Four of these a year join two upright posts to the steel plates they stand on, one at the front and one at the back of each post.

Measured from the corner where post face and plate meet:
- The post is a 25.4 mm square tube. Two M5 bolts cross it, 16.5 and 30.5 mm above the plate, and clamp the front and rear pieces together.
- The plate has one M5 thread, 27 mm out from the post's face, on its centreline.
- Room: 44 mm outward to the leg's panel, and 16 mm either side of the centreline.
- Worst load: with the plates anchored, someone pulls a raised arm forward or back with 30 N, 1.51 m above them. Let one post take all 45 N m. The joint must stay stiff, since any give here leans a 1.5 m figure.
- Indoors, dry.

An L-shaped bracket is already a stock section, so I saw it from 38.1 mm equal aluminium angle, 25.4 mm long to match the post, in 6061-T6 (the softer 6063-T5 yields at about 145 MPa, too little for the load below), and drill three 5.5 mm holes in a jig.

Thickness is the real choice. When the post leans back it pivots on its rear edge and pulls the front screw with 45 N m / 52.4 mm = 860 N. That bends the foot over the 22.2 mm from screw to upright. A 4.763 mm leg has 25.4 × 4.763² / 6 = 96 mm³, so it sees 200 MPa of about 240.

A 3.175 mm angle has only 43 mm³ and would see over 400 MPa, so it would yield. The heavy section costs little at this length.

Two bolts up the post, 14 mm apart, keep the upright from turning on a single bolt.

The part in build123d (millimetres):

```python
"""Foot cleat."""

from build123d import *

CLEAR = {2.5: 2.8, 3: 3.4, 4: 4.5, 5: 5.5, 8: 9}  # clearance holes
POST = 25.4
CLEAT = 38.1
FOOT_CLEAT_T = 4.763
CLEAT_FOOT = 27
CLEAT_HOLES = (16.5, 30.5)
BASE = (Align.CENTER, Align.CENTER, Align.MIN)


def bores(points, z, d, h):
    with Locations(*[(x, y, z) for x, y in points]):
        Cylinder(d / 2, h, align=BASE, mode=Mode.SUBTRACT)


t = FOOT_CLEAT_T

with BuildPart() as part:
    with BuildSketch(Plane.YZ):
        Rectangle(CLEAT, t, align=Align.MIN)
        Rectangle(t, CLEAT, align=Align.MIN)
    extrude(amount=POST / 2, both=True)
    bores([(0, CLEAT_FOOT)], 0, CLEAR[5], t)
    with BuildSketch(Plane.XZ):
        with Locations(*[(0, h) for h in CLEAT_HOLES]):
            Circle(CLEAR[5] / 2)
    extrude(amount=-t, mode=Mode.SUBTRACT)

result = part.part
```
